- Job: the fixed, internally toothed ring of a strain-wave reducer. Depths run from its front face, which the host clamps.
- Flexible gear inside: 200 teeth, module 0.22, tip circle 44.47, at depths 2.2 to 7.7. It is pushed out 0.23 mm at the front and 0.15 mm at the rear, at two opposite zones. The ring needs two teeth more.
- Host: 63 h7 pilot; eight M3 screws on 55.4, every 45° from 15°, passing through into the bearing ring behind; O-ring of 1 mm cord in a face groove of 50 outside diameter.
- Bearing ring behind: flat seat at depth 7.5, bore 49. A 2.5 mm dowel stands 2 mm proud on a 56 circle at 37.5°.
- A seal lip runs on the 63 diameter at depths 3.7 to 6.7. The ring enters the seal rear end first.
- Torque 95 N m momentary. The joint to the bearing ring must hold without the host's screws.
- 6,000 a year, greased.

The ring needs hard teeth true to two pilots. It is 42CrMo4, forged, turned and broached; the teeth are induction hardened and the fits ground true to them.

The bore is opened to 45.4 mm ahead of and behind the teeth, so the broach passes right through and cuts only 5.5 mm of width. Roots at 45.05 mm clear the flexible gear's tips by 0.06 mm at full lift.

Sixteen M2.5 screws on a 56 mm circle hold the ring to the bearing: 16 x 2,400 N x 0.15 x 28 mm = 161 N m. Their 5 mm counterbores leave 0.5 mm to the O-ring groove and 1 mm to the rim, so larger heads would hardly fit.

A 1.5 mm long spigot centres the ring in the 49 mm bore. The dowel therefore gets a radial slot, 2.53 mm wide, which sets the angle and leaves centring to the spigot. A 0.6 mm chamfer at the rear edge leads the ring into the seal lip.

CAD program (CadQuery, mm):

```python
"""Circular spline."""

from math import cos, radians, sin
import cadquery as cq

EDGE = 0.3
PILOT_PLAY = 0.006
RING_TEETH = 202
TOOTH_WIDTH, ROOT_R, FLANK_ANGLE, WORK_R, WORK_ARC, TIP_ARC = 5.5, 0.165, 8, 0.3, 28, 47
RING_ROOT_D, RING_TIP_D, RING_FLANK, RING_TIP_R = 45.05, 44.37, 0.045, 0.14
GLAND_DEPTH = 0.75
GLAND_W = 1.3
SPLINE_D, SPLINE_RISE, MOUTH_D, FACE_GROOVE_D = 63, 2.5, 45.4, 50  # 63 h7 is the host's pilot and the seal's track
SPLINE_T, PILOT_D, PILOT_L, LIP_LEAD_IN = 7.5, 49, 1.5, 0.6
SCREW_CIRCLE = 56
SCREW_HOLE = 2.9
COUNTERBORE_D, COUNTERBORE_DEPTH = 5, 2.9
MOUNT_CIRCLE, MOUNT_HOLE, MOUNTS = 55.4, 3.2, 8  # ISO 273 fine clearance for M3
DOWEL_ANGLE = 37.5
DOWEL_SLOT_W, DOWEL_SLOT_L, DOWEL_SLOT_DEPTH = 2.53, 3.5, 2.4  # radial, so that the pilot alone centres
SPLINE_PILOT, SPLINE_END = PILOT_D - PILOT_PLAY, -SPLINE_T - PILOT_L
HOLE_PITCH = 360 / (3 * MOUNTS)
MOUNT_ANGLES = [HOLE_PITCH * k for k in range(3 * MOUNTS) if k % 3 == 1]
SCREW_ANGLES = [HOLE_PITCH * k for k in range(3 * MOUNTS) if k % 3 != 1]
LIP_T = 0.4
CAM_Z = 0.7
MOUTH_Z = CAM_Z - LIP_T  # the flexible gear's open end, counted forward from a plane SPLINE_RISE behind this ring's front face
MAJOR_ANGLE = 90
TEETH_FRONT = MOUTH_Z - SPLINE_RISE
TEETH_BACK = TEETH_FRONT - TOOTH_WIDTH


def polar(r, angle):
    return r * cos(radians(angle)), r * sin(radians(angle))


def on_circle(d, angles):
    return [polar(d / 2, a) for a in angles]


DOWEL_PLACE = polar(SCREW_CIRCLE / 2, DOWEL_ANGLE)
SCREW_PLACES = on_circle(SCREW_CIRCLE, SCREW_ANGLES)
MOUNT_PLACES = on_circle(MOUNT_CIRCLE, MOUNT_ANGLES)
RING_GAP_ANGLE = MAJOR_ANGLE


def arc_end(start, heading, r, arc):
    """Where a left-hand arc ends that leaves start at the given heading."""
    a, b = radians(heading), radians(heading + arc)
    return start[0] + r * (sin(b) - sin(a)), start[1] + r * (cos(a) - cos(b))


def mirrored(point):
    return point[0], -point[1]


def tooth_gap(flank, tip_r):
    """One gap, from its root at the origin along x to just past the tips."""
    x, y = polar(ROOT_R, 90 + FLANK_ANGLE)
    root = (ROOT_R + x, y)
    dx, dy = polar(flank, FLANK_ANGLE)
    straight = (root[0] + dx, root[1] + dy)
    work_mid = arc_end(straight, FLANK_ANGLE, WORK_R, WORK_ARC / 2)
    work = arc_end(straight, FLANK_ANGLE, WORK_R, WORK_ARC)
    tip_mid = arc_end(work, FLANK_ANGLE + WORK_ARC, tip_r, TIP_ARC / 2)
    tip = arc_end(work, FLANK_ANGLE + WORK_ARC, tip_r, TIP_ARC)
    return (
        cq.Workplane("XY")
        .moveTo(*mirrored(root))
        .threePointArc((0, 0), root)
        .lineTo(*straight)
        .threePointArc(work_mid, work)
        .threePointArc(tip_mid, tip)
        .lineTo(*mirrored(tip))
        .threePointArc(mirrored(tip_mid), mirrored(work))
        .threePointArc(mirrored(work_mid), mirrored(straight))
        .close()
    )


spline = (
    cq.Workplane("XZ")
    .polyline([
        (MOUTH_D / 2, 0),
        (SPLINE_D / 2 - EDGE, 0),
        (SPLINE_D / 2, -EDGE),
        (SPLINE_D / 2, -SPLINE_T + LIP_LEAD_IN),
        (SPLINE_D / 2 - LIP_LEAD_IN, -SPLINE_T),
        (SPLINE_PILOT / 2, -SPLINE_T),
        (SPLINE_PILOT / 2, SPLINE_END + EDGE),
        (SPLINE_PILOT / 2 - EDGE, SPLINE_END),
        (MOUTH_D / 2, SPLINE_END),
        (MOUTH_D / 2, TEETH_BACK),
        (RING_TIP_D / 2 + EDGE, TEETH_BACK),
        (RING_TIP_D / 2, TEETH_BACK + EDGE),
        (RING_TIP_D / 2, TEETH_FRONT),
        (MOUTH_D / 2, TEETH_FRONT),
    ])
    .close()
    .revolve(360, (0, 0), (0, 1))
)

# groove for the host's O-ring
groove = (
    cq.Workplane("XY")
    .circle(FACE_GROOVE_D / 2)
    .circle(FACE_GROOVE_D / 2 - GLAND_W)
    .extrude(-GLAND_DEPTH)
)
spline = spline.cut(groove)

spline = (
    spline.copyWorkplane(cq.Workplane("XY"))
    .pushPoints(SCREW_PLACES)
    .cboreHole(SCREW_HOLE, COUNTERBORE_D, COUNTERBORE_DEPTH)
    .copyWorkplane(cq.Workplane("XY"))
    .pushPoints(MOUNT_PLACES)
    .hole(MOUNT_HOLE)
)

dowel_slot = (
    cq.Workplane("XY", origin=(*DOWEL_PLACE, -SPLINE_T))
    .slot2D(DOWEL_SLOT_L, DOWEL_SLOT_W, DOWEL_ANGLE)
    .extrude(DOWEL_SLOT_DEPTH)
)
spline = spline.cut(dowel_slot)

gap = (
    tooth_gap(RING_FLANK, RING_TIP_R)
    .extrude(SPLINE_END)
    .rotate((0, 0, 0), (0, 0, 1), 180)
    .val()
)
gaps = (
    cq.Workplane("XY")
    .polarArray(RING_ROOT_D / 2, RING_GAP_ANGLE, 360, RING_TEETH)
    .eachpoint(lambda place: gap.moved(place))
)

result = spline.cut(gaps)
```
